We need a support that reaches under the edge of a tray while two gripper fingers hold its sides.

- It mounts to the underside of a finger: a flat strip 18 mm wide and 251 mm long. Datum: the finger's tip end and its inner face.
- The tray's side stands 8 mm inward of that face when gripped. With the jaws open, that gap grows by 25 mm, and the part must then be clear of the tray.
- The tray is up to 240 mm long, starting at the tip end, so its centre lies about 120 mm back.
- A lifter carries the tray before the grip and leaves 25 mm free along each side. The part has to slide in below the tray there, so keep it thin.
- Load: 140 N on one side at worst.
- Abrasive dust. 800 a year.

Thin and hard-wearing points to steel sheet. I use 3 mm S235, laser cut, tumbled so that the edge doesn't catch the tray, and blackened.

The plate is 44 mm wide and reaches 26 mm inward of the finger, which puts 18 mm of it under the tray. With the jaws open it stands 7 mm clear of the tray's side. It is 153 mm long and lies from 7 to 160 mm behind the finger's tip. The tray's centre, 120 mm back, is within that length, so the tray rests on it without tipping.

Three M4 screws hold it, at 25, 105 and 145 mm from the tip. With the whole 140 N at the very edge, bending at the line of screws is 140 × 35 / 209 = 23 MPa. Strength isn't the limit; 3 mm keeps the plate flat and gives it something to wear.

The part in build123d (millimetres):

```python
"""Tray ledge, where it lies on the finger: the finger's tip end is at x = 325, its inner face at y = 208 and its underside at z = -42. The tray is toward smaller y."""

import math
from typing import NamedTuple
from build123d import *

X, Y, Z = Vector(1, 0, 0), Vector(0, 1, 0), Vector(0, 0, 1)
PITCH = {4: 0.7, 5: 0.8, 6: 1, 8: 1.25, 10: 1.5, 12: 1.75, 16: 2}
CLEARANCE = {4: 4.5, 5: 5.5, 6: 6.6, 8: 9, 10: 11, 12: 13.5, 16: 18}
COUNTERBORE = {4: 8, 5: 9.5, 6: 11, 8: 14.5, 10: 17.5, 12: 20, 16: 34}


class Screws(NamedTuple):
    """Screws through one joint face. way points to the heads, grip is what they clamp, sink is the counterbore above their seat."""
    points: list
    way: Vector
    size: int
    length: int
    grip: float
    sink: float = 0
    through: float = 0  # thickness of the tapped piece, where the thread runs right through

    @property
    def thread(self):
        return self.through or self.length - self.grip + 2 * PITCH[self.size]

    @property
    def drilled(self):
        return self.through or self.thread + 3 * PITCH[self.size]

    def within(self, place):
        """The same screws, seen from a piece that stands at place."""
        back = place.inverse()
        return self._replace(points=[point(back, p) for p in self.points], way=heading(back, self.way))


def point(frame, p):
    return (frame * Pos(Vector(p))).position


def heading(frame, way):
    return point(frame, way) - frame.position


def facing(at, way, across=None):
    """A place whose z points along way."""
    return Plane(Vector(at), x_dir=across or (Y if abs(way.X) > 0.9 else X), z_dir=way).location


def rectangle(u0, u1, v0, v1, r):
    return [(u0 + r, v0 + r, r), (u1 - r, v0 + r, r), (u1 - r, v1 - r, r), (u0 + r, v1 - r, r)]


PLATE = 3
FINGER_INNER = 208
FINGER_OUTER = 226
FINGER_HALF_HEIGHT = 42
FINGER_Y = (FINGER_INNER + FINGER_OUTER) / 2
LEDGE_OUTLINE = rectangle(165, 318, 182, FINGER_OUTER, 5)
FINGER_EDGE_SCREWS = [Screws([(x, FINGER_Y, a * FINGER_HALF_HEIGHT) for x in (180, 220, 300)], Z * a, 4, 12, PLATE) for a in (-1, 1)]  # alike, so that a finger fits either side
LEDGE_SCREWS = FINGER_EDGE_SCREWS[0]
CUT = Mode.SUBTRACT


def across(way, level):
    """The sketch plane across an axis: (y, z) across x, (x, z) across y, (x, y) across z."""
    return Plane.YZ.offset(level) if way.X else Plane.XZ.offset(-level) if way.Y else Plane.XY.offset(level)


def tangents(arcs, inset=0):
    """Start, middle, end and signed radius of each arc of an outline."""
    rounds = [(Vector(u, v), r - inset) for u, v, r in arcs]
    normals = []
    for (a, ra), (b, rb) in zip(rounds, rounds[1:] + rounds[:1]):
        normals.append(math.atan2((b - a).Y, (b - a).X) - math.acos((ra - rb) / (b - a).length))
    spans = []
    for k, (centre, r) in enumerate(rounds):
        sense = math.copysign(1, r)
        turn = sense * ((sense * (normals[k] - normals[k - 1])) % math.tau)
        spans.append((*(centre + Vector(math.cos(t), math.sin(t)) * r for t in (normals[k - 1] + turn * f for f in (0, 0.5, 1))), r))
    return spans


def outline(way, level, arcs, inset=0):
    if len(arcs) == 1:
        edges = [Edge.make_circle(arcs[0][2] - inset, Plane(arcs[0][:2]))]
    else:
        spans, edges = tangents(arcs, inset), []
        for span, following in zip(spans, spans[1:] + spans[:1]):
            edges += [Edge.make_three_point_arc(*span[:3]), Edge.make_line(span[2], following[0])]
    return across(way, level) * Face(Wire(edges))


def chamfered(profile):
    """The (radius, z) corners of a turned profile with its chamfers cut."""
    corners, out = [Vector(c[0] / 2, c[1]) for c in profile], []
    for k, corner in enumerate(corners):
        neighbours = (corners[k - 1], corners[(k + 1) % len(corners)])
        out += [corner + (n - corner).normalized() * profile[k][2] for n in neighbours] if len(profile[k]) > 2 else [corner]
    return [(p.X, p.Y) for p in out]


def turned(profile, places=Location(), mode=Mode.ADD):
    section = Face(Wire.make_polygon([(r, 0, z) for r, z in chamfered(profile)]))
    solid = revolve(section, Axis.Z, mode=Mode.PRIVATE).solid()
    return add([place * solid for place in (places if isinstance(places, list) else [places])], mode=mode)


def square_to(way):
    return way.cross(Y if abs(way.Y) < 0.9 else X).normalized()


def clear(screws):
    hole, seat, top = CLEARANCE[screws.size], screws.grip, screws.grip + screws.sink
    above = [(COUNTERBORE[screws.size], seat), (COUNTERBORE[screws.size], top)] if screws.sink else []
    turned([(0, 0), (hole, 0), (hole, seat), *above, (0, top)], [facing(p, screws.way, square_to(screws.way)) for p in screws.points], CUT)


arcs = LEDGE_OUTLINE
screws = LEDGE_SCREWS
thickness = PLATE
start = 0

level, sense = Vector(screws.points[0]).dot(screws.way) + start, sum(screws.way)
with BuildPart() as piece:
    extrude(outline(screws.way, level * sense, arcs), thickness, dir=screws.way)
    clear(screws)

result = piece.part
```
